- Protects a mains cord from sharp bending where it leaves a hand tool. A separate clamp inside takes the pull.
- Datum: the end cap's outer face, height 0, on the cord's axis.
- Cord: 6.5 mm across; it runs straight in through the cap.
- Cap: floor 2.2 mm thick with a 9.5 mm hole. Inside, a saddle 4 mm wide starts 3.25 mm from the cord's axis, on the side away from the knob.
- Speed knob: 14 mm across, axis 15.5 mm from the cord's, from height 3 to 21 mm. Fingers must get round it.
- The piece must stay in its hole and not turn. It is fitted by hand from outside.
- Required: 5,000 a year.

An upright sleeve would stand only about 2 mm from the knob. Leaning it 15 degrees away opens that gap to more than 7 mm at the knob's end, so a fingertip can reach in a little. A whole finger, well over 10 mm thick, does not fit between, and at the knob's foot the gap is still under 3 mm; thumb and forefinger grip the knob from its two free sides. The sleeve is 34 mm long and 12.5 mm across, which spreads the cord's bend; the mouth flares so that its edge does not cut in. The safety rules for hand-held mains tools set its length: they ask a cord guard to stand out at least five cord diameters, here 32.5 mm. This one reaches 34 mm along its axis, or 32.8 mm square to the cap; a sleeve of 30 mm would reach only 29 mm square to the cap, 3.5 mm too little.

A leaning sleeve must not turn. The neck fills the 9.5 mm hole, and the inner flange, 11.8 mm across, has a slot 4.2 mm wide that fits over the saddle and keys it.

EPDM rubber is soft enough for the bevelled flange to be pushed through the hole from outside, and it springs back behind the floor. The mould parts along the sleeve's axis. Two mandrels form the bore and meet at the neck, where the straight part joins the leaning one.

The model, in CadQuery:

```python
"""Cord sleeve. z = 0 is the cap's outer face; it leans away from the knob. Neck and inner flange, keyed on the saddle"""

import cadquery as cq

WALL = 2.2
CORD_D = 6.5
SADDLE_W = 4
SLEEVE_D, SLEEVE_L, SLEEVE_LEAN, SLEEVE_LIP, SLEEVE_NECK, SLEEVE_FLANGE = 12.5, 34, 15, 14, 9.5, (11.8, 2)  # SLEEVE_L: stands out over five cord diameters, square to the cap

bore, neck, (flange_d, flange_t) = CORD_D / 2, SLEEVE_NECK / 2, SLEEVE_FLANGE

# leaning tube with a rounded lip, trimmed flat at z = 0
sleeve = (
    cq.Workplane("XZ")
    .moveTo(bore, -WALL)
    .lineTo(SLEEVE_D / 2, -WALL)
    .lineTo(SLEEVE_D / 2, SLEEVE_L - 2)
    .lineTo(SLEEVE_LIP / 2, SLEEVE_L - 1.6)
    .lineTo(SLEEVE_LIP / 2, SLEEVE_L - 0.6)
    .tangentArcPoint((SLEEVE_LIP / 2 - 0.6, SLEEVE_L), relative=False)
    .lineTo(bore + 1, SLEEVE_L)
    .lineTo(bore, SLEEVE_L - 3)
    .close()
    .revolve(360, (0, 0, 0), (0, 1, 0))
    .rotate((0, 0, 0), (0, 1, 0), SLEEVE_LEAN)
    .cut(cq.Workplane("XY").box(40, 40, 10, centered=(True, True, False)).translate((0, 0, -10)))
)

# neck and inner flange
flanged_neck = (
    cq.Workplane("XZ")
    .polyline([(bore, -WALL - flange_t), (neck, -WALL - flange_t), (flange_d / 2, -WALL - 0.6), (flange_d / 2, -WALL),
               (neck, -WALL), (neck, 0), (bore + 0.2, 0)])
    .close()
    .revolve(360, (0, 0, 0), (0, 1, 0))
)

# keyway for the saddle
keyway = (
    cq.Workplane("XY")
    .box(flange_d, SADDLE_W + 0.2, flange_t, centered=(False, True, False))
    .translate((0, 0, -WALL - flange_t))
)

result = sleeve.union(flanged_neck).cut(keyway)
```
